Background: a 21 kg drone stands on four straight legs, each leaning outward by 21.5°. This part is the leg itself.

Requirements, measured along the leg from the floor of its upper socket:
- upper socket: bore 25.1 mm, 27 mm deep, closed by a pinch screw;
- lower fitting: bore 25.1 mm, closed by a pinch screw, its floor 386.2 mm from the datum;
- a clamp ring with a 25.1 mm bore grips the leg in between and must slide on from below;
- in a hard landing, 315 N acts straight up at 396.2 mm, on the ground fitting;
- no permanent bend from that load, and as little mass as possible;
- rain, mud and spray chemicals;
- 800 a year, at low cost.

The neighbours set the outside at 25 mm and the length at 386.2 mm. Material and wall are left to choose.

Bending is worst at the upper socket's mouth, 369 mm from the load along the leg. The leg leans 21.5°, so the lever is 369 × sin 21.5° = 135 mm and the moment 42.6 N m. A 1 mm wall has a section modulus of 435 mm³, which gives 98 MPa. Drawn 6061-T6 yields at about 240 MPa, so the leg springs back. It weighs 79 g. A 1.5 mm wall would add nearly half as much again without need.

Carbon tube would be lighter, but aluminium costs less and takes the pinch clamps well. The leg is sawn square from stock and anodised. It has no holes, because all three fittings grip it by friction, and nothing stops the ring from sliding on.

CAD program (build123d, mm):

```python
"""Leg tube."""

import math
from build123d import *

ARM_Z = 420                     # arm axes above the floor
PLATE_T, PLATE_GAP = 5, 40
LEG_LEAN = 21.5
LEG_D = 25
LEG_BORE = 23
PAD_D = 36
SKID_Z = PAD_D / 2
COS = math.cos(math.radians(LEG_LEAN))
LEG_TOP = (ARM_Z - PLATE_GAP / 2 - PLATE_T - SKID_Z) / COS      # along the leg, from the skid's axis to the lower plate
SOCKET_FLOOR = 9
TEE_FLOOR = 10
LEG_L = round(LEG_TOP - SOCKET_FLOOR - TEE_FLOOR, 1)
d = LEG_D
bore = LEG_BORE
length = LEG_L

with BuildPart() as piece:
    with BuildSketch(Plane.YZ):
        Circle(d / 2)
        Circle(bore / 2, mode=Mode.SUBTRACT)
    extrude(amount=length)

result = piece.part
```
